The bracket hangs a camera ball under a helicopter's nose and lets it pan. Datum: the ball's centre, with y aft and z up.

Top: the pan drive's output face is at z = 187 on the vertical axis, with four M4 threads on a 16 mm radius. A fixed 4 mm pin at 26 mm radius, on the +x side, reaches 5 mm below that face and must stop the pan just past 135° each way. The nose skin's underside is at z = 177, round an 80 mm hole.

Rear: the roll axis passes through the centre and falls 10° toward the back. Its output face is 140 mm behind the centre, and its motor housing, 70 mm across, stands 6 mm behind that face. The housing has four M3 threads on a 26 mm radius, at 45° to the upright, and at the same radius, on the +x side, a 4 mm stop pin that reaches forward into the fork. The output flange is 44 mm across and 5 mm thick. The drive is 45 mm long and is fitted from behind. The ball's radius is 125 mm, and a fork rolls 30° each way round it.

Two cables run from axis to axis. Ball and fork weigh 4.3 kg, doubled in a hard landing. Dry weather, 20 a year.

The load hangs on the pan axis, but the arm has to go round the ball, so it is bent by about 84 N x 0.15 m = 13 N m. A closed box 90 mm wide and some 25 mm deep, with 3 mm walls, sees only 2 to 3 MPa. The flat 3 mm wall that carries the roll drive works harder. There 84 N x 0.14 m = 12 N m pulls each of the two lower M3 screws with about 100 N. Over the 20 mm to the side of the box, this bends a strip some 25 mm wide with 100 N x 20 mm / 37.5 mm³ = 53 MPa. The stress would be half that if the housing held the strip square at the screw, but nylon creeps under the heads, so this can't be relied on. Sintered PA12 bears about 45 MPa, so this wall is too weak as drawn. It must be thickened to 8 mm, on its rear side, everywhere outside a 72 mm circle round the roll axis, which still lets the housing in. The thin strip is then only 10 mm long and sees 27 MPa, and the thick part sees 8 MPa.

A curved hollow body with cable ways inside could not leave a simple mould, and 20 a year would not pay for one. It is sintered in one piece and painted.

The top is a drum 124 mm across that covers the hole in the nose with a 2 mm gap. A boss rises through the hole to the drive. It leaves 7 mm of nylon under the M4 heads, and a hollow 52 mm column ties it to both drum walls. The pin's arc is cut into its top.

At the rear a 72 mm opening lets the roll drive in. Behind it are three lugs for a snap lid, with a notch for prying it off.

The model, in CadQuery:

```python
"""Turret bracket."""

from math import cos, degrees, hypot, radians, sin
import cadquery as cq

NOSE_DECK_TOP = 361
TURRET_Z = 168
ROLL_SLANT = 10
DRUM_D, DRUM_ZS, BRACKET_W, BRACKET_WALL = 124, (135, 175), 45, 3
BRACKET_BEND, BRACKET_DEPTH, BRACKET_THROAT = 128, 48, [(134, 92), (82, 135)]
ROLL_Y = 140
AXIS_FACE = 6
AXIS_BOLT_R = 26
AXIS_OUT_R = 16
STOP_R, STOP_PIN, STOP_DEPTH, STOP_SLOT = 26, (4, 16), 5, 4.8  # a pin in each axis housing runs in an arc, which ends 1 deg outside the range
TURRET_RANGES = {"pan": (-135, 135), "roll": (-30, 30), "tilt": (-30, 105)}
FINGERS = (-15, 90, 195)
FINGER_W = 16
BRACKET_SNAP = (36, 10, 1.9)


def polar(r, angle):
    return (r * cos(radians(angle)), r * sin(radians(angle)))


def rod(z0, z1, d, place="XY", points=((0, 0),)):
    """Cylinders along a place's z axis, from one height to another."""
    return cq.Workplane(place).workplane(offset=z0).pushPoints(list(points)).circle(d / 2).extrude(z1 - z0)


def ring(outer, inner, z0, z1):
    """Profile of a plain ring."""
    a, b = inner / 2, outer / 2
    return [(a, z0), (b, z0), (b, z1), (a, z1)]


def sector(profile, first, last, place):
    """Revolves (radius, height) points about a place's z axis, from one azimuth to another."""
    piece = (
        cq.Workplane("XZ")
        .polyline(profile)
        .close()
        .revolve(last - first, (0, 0, 0), (0, 1, 0))
        .rotate((0, 0, 0), (0, 0, 1), first)
    )
    return cq.Workplane(obj=piece.val().moved(cq.Location(place)))


def axis_screws(r, turn=45):
    return [polar(r, turn + 90 * k) for k in range(4)]


# the fork's coordinates: its y is the roll axis
ROLL = cq.Plane((0, 0, 0), (1, 0, 0), (0, sin(radians(ROLL_SLANT)), cos(radians(ROLL_SLANT))))
ROLL_AXIS = cq.Plane(ROLL.toWorldCoords((0, ROLL_Y, 0)), (1, 0, 0), ROLL.yDir)
PAN_AXIS = cq.Plane((0, 0, NOSE_DECK_TOP - AXIS_FACE - TURRET_Z), (1, 0, 0), (0, 0, 1))
BRACKET_LID = cq.Plane(ROLL_AXIS.toWorldCoords((0, 0, 3 + BRACKET_DEPTH)), (1, 0, 0), ROLL.yDir)


def axis_holes(body, place, wall):
    """For the screws and the stop pin of the axis housing that stands on a wall."""
    z0 = AXIS_FACE - wall - 1
    return (
        body
        .cut(rod(z0, AXIS_FACE, 3.4, place, axis_screws(AXIS_BOLT_R)))
        .cut(rod(z0, AXIS_FACE, STOP_PIN[0] + 0.3, place, [polar(STOP_R, 0)]))
    )


def stop_arc(body, place, name, depth=STOP_DEPTH + 1):
    """The track of an axis's stop pin in the piece that is bolted to its shaft."""
    first, last = TURRET_RANGES[name]
    return (
        body
        .cut(sector(ring(2 * STOP_R + STOP_SLOT, 2 * STOP_R - STOP_SLOT, -depth, 1), first, last, place))
        .cut(rod(-depth, 1, STOP_SLOT, place, [polar(STOP_R, angle) for angle in (first, last)]))
    )


def lid_seat(body, place, snap, rim):
    """A hole with lugs for a lid's fingers behind it, and a notch for a blade under the lid's rim."""
    r, depth, _ = snap
    half = degrees((FINGER_W / 2 + 1.5) / r)
    for angle in FINGERS:
        body = body.union(sector(ring(2 * r + 5, 2 * r - 2, -depth, -1.5), angle - half, angle + half, place))
    notch = cq.Workplane(place).workplane(offset=-1.2).center(-4, -rim - 2).box(8, 5, 2, centered=False)
    return body.cut(rod(-depth - 1, 10, 2 * r, place)).cut(notch)


def bracket_body(inset):
    """The drum under the nose, and the arm that curves down behind the ball."""
    (z0, z1), w = DRUM_ZS, BRACKET_W - inset
    face = ROLL_Y + 3
    foot = [
        ROLL.toWorldCoords((0, y, z))
        for y, z in ((face + BRACKET_DEPTH, 42), (face + BRACKET_DEPTH, -52), (face, -52), (face, 70))
    ]
    side = (
        cq.Workplane("YZ")
        .polyline([(0, z1), (BRACKET_BEND, z1), *[(p.y, p.z) for p in foot], *BRACKET_THROAT, (0, z0)])
        .close()
    )
    if inset:
        side = side.offset2D(-inset, "intersection")

    def at_foot(e):
        p = e.positionAt(0.5)
        return p.z < -70 and abs(p.x) > w - 0.01

    def on_back(e):
        p = e.positionAt(0.5)
        return abs(p.x) > 2 and p.y > 100 and hypot(p.y, p.z) > 182

    body = (
        side.extrude(w, both=True)
        .edges("|X")
        .filter(lambda e: e.Center().y > 60 and e.Center().z > 0)
        .fillet(45)
        .edges()
        .filter(at_foot)
        .fillet(w - 1)
    )
    back = body.edges().filter(on_back).vals() + [body.edges("|X").edges("<Z").val()]
    body = body.newObject(back).fillet(9 - inset)

    r = DRUM_D / 2 - inset
    corners = [(-r * 0.985, r * 0.174), (r * 0.985, r * 0.174), (w - 1, 96), (1 - w, 96)]
    drum = (
        cq.Workplane("XY")
        .workplane(offset=z0 + inset + 0.1)
        .placeSketch(cq.Sketch().circle(r).polygon([*corners, corners[0]]).clean())
        .extrude(z1 - z0 - 2 * inset - 0.2)
    )
    return body.union(drum)


top = PAN_AXIS.origin.z
bracket = (
    bracket_body(0)
    .cut(bracket_body(BRACKET_WALL))
    .union(rod(top - 18, top, 44))
    .union(rod(DRUM_ZS[1] - 1, top - 1.5, 2 * STOP_R + 10))
)
bracket = stop_arc(bracket, PAN_AXIS, "pan")
bracket = (
    bracket
    .union(rod(DRUM_ZS[0] + 1, DRUM_ZS[1] - 1, 52))  # ties the boss to both walls of the drum
    .cut(rod(top - 18, top, 12))
    .cut(rod(DRUM_ZS[0] - 5, top - 18, 44))
    .cut(cq.Workplane("XZ", origin=(0, 0, 152)).circle(16 / 2).extrude(-30))
    .cut(rod(top - 18, top, 4.5, points=axis_screws(AXIS_OUT_R)))
    .cut(rod(top - 18, top - 7, 8, points=axis_screws(AXIS_OUT_R)))
    .cut(rod(0, AXIS_FACE, 46, ROLL_AXIS))
)
bracket = axis_holes(bracket, ROLL_AXIS, BRACKET_WALL)
bracket = lid_seat(bracket, BRACKET_LID, BRACKET_SNAP, 38)

result = bracket
```
